This shaft turns a belt's rotation into a 3 mm circle for a shaker's platform, at up to 1,500 rpm. Heights count from the underside of its lowest bearing. Two 698 bearings (8 x 19 x 6 mm) with a 1 mm wave washer between them sit in the chassis, whose top is at 13. A third carries the platform from 21 to 27, on an axis 1.5 mm aside; nothing may pass 29, as fins begin at 30. A counterweight, 6 mm thick with a 14 mm bore, turns between chassis and platform, opposite the offset, and is fitted from above; its M3 set screw sits at half its thickness, on the side of the offset. A pulley with an 8 mm bore sits from -3 to -13, its M3 set screw at -10.5. The loads are 0.12 N m from the belt, and about 55 N sideways and 50 N of lift at the platform. 3,000 a year.

The bearings decide the diameters: 55 N acting 14 mm above the middle of the upper chassis bearing gives only about 15 N/mm² in an 8 mm journal. C45 steel is turned, with the upper pin cut in offset jaws, and the journals are ground to 8.005 mm for a light press in the inner rings.

Shoulders of 10.5 mm carry the inner rings without touching the seals. Between them a 14 mm collar takes the counterweight. Set 1.5 mm aside, the upper shoulder reaches 6.75 mm from the main axis, just inside the collar, so the weight slides on over it.

Circlip grooves of 7.6 mm below the lower pair and above the pin's bearing hold the platform down against the lift. The tail is 7.96 mm, so the pulley slips on by hand.

Both set screws press on flats, on the side of the throw. That fixes the counterweight opposite it, and screw marks don't jam the bores.

The part in build123d (millimetres):

```python
"""Drive eccentric."""

from build123d import *

UP = (Align.CENTER, Align.CENTER, Align.MIN)
DOWN = (Align.CENTER, Align.CENTER, Align.MAX)
CUT = Mode.SUBTRACT
THROW = 1.5
BEARING_BORE = 8
BEARING_W = 6
JOURNAL_D = BEARING_BORE + 0.005  # k5, between shoulder and circlip
WAVE_H = 1
CLIP_GROOVE = 7.6
CLIP_SLOT = 0.9
SHAFT_END = 2
SHOULDER_D, SHOULDER_H, COLLAR_D, SLIP, COLLAR_FLAT, TAIL_FLAT, FLAT_W = 10.5, 1, 14, 0.04, 6, 3.2, 5
CHASSIS_Z = 14
CHASSIS_H = 23
TUNNEL_H = 8
TUNNEL_GAP = 1
HUB_H = 10
SET_Z = 7.5
WEIGHT_T = 6
JOURNAL = 2 * BEARING_W + WAVE_H
COLLAR_FROM = JOURNAL + SHOULDER_H
COLLAR_TO = COLLAR_FROM + WEIGHT_T
PIN_FROM = COLLAR_TO + SHOULDER_H
BRACKET_Z = CHASSIS_Z + CHASSIS_H
SHAFT_Z = BRACKET_Z - JOURNAL
PULLEY_Z = CHASSIS_Z + TUNNEL_H - TUNNEL_GAP
TAIL = SHAFT_Z - PULLEY_Z + HUB_H
SHAFT_FLATS = [(COLLAR_FLAT, COLLAR_FROM + WEIGHT_T / 2), (TAIL_FLAT, HUB_H - SET_Z - TAIL)]  # for the set screws of counterweight and pulley


def crank(tail=0):
    with BuildPart() as shaft:
        if tail:
            Cylinder((BEARING_BORE - SLIP) / 2, tail, align=DOWN)
        with Locations(Pos(0, 0, -SHAFT_END)):
            Cylinder(JOURNAL_D / 2, SHAFT_END + JOURNAL, align=UP)
        with Locations(Pos(0, 0, JOURNAL)):
            Cylinder(SHOULDER_D / 2, SHOULDER_H, align=UP)
        with Locations(Pos(0, 0, COLLAR_FROM)):
            Cylinder((COLLAR_D - SLIP) / 2, COLLAR_TO - COLLAR_FROM, align=UP)
        with Locations((0, THROW, COLLAR_TO)):
            Cylinder(SHOULDER_D / 2, SHOULDER_H, align=UP)
            Cylinder(JOURNAL_D / 2, PIN_FROM + BEARING_W + SHAFT_END - COLLAR_TO, align=UP)
        ends = shaft.edges().filter_by(GeomType.CIRCLE).group_by(Axis.Z)
        chamfer(ends[0] + ends[-1], 0.3)
        with BuildSketch(Plane.XY.offset(-CLIP_SLOT), Plane((0, THROW, PIN_FROM + BEARING_W))):  # grooves for DIN 471
            Circle(BEARING_BORE)
            Circle(CLIP_GROOVE / 2, mode=CUT)
        extrude(amount=CLIP_SLOT, mode=CUT)
    return shaft.part


with BuildPart() as shaft:
    add(crank(TAIL))
    for flat, z in SHAFT_FLATS:
        with Locations((0, flat + 2, z)):
            Box(COLLAR_D, 4, FLAT_W, mode=CUT)

result = shaft.part
```
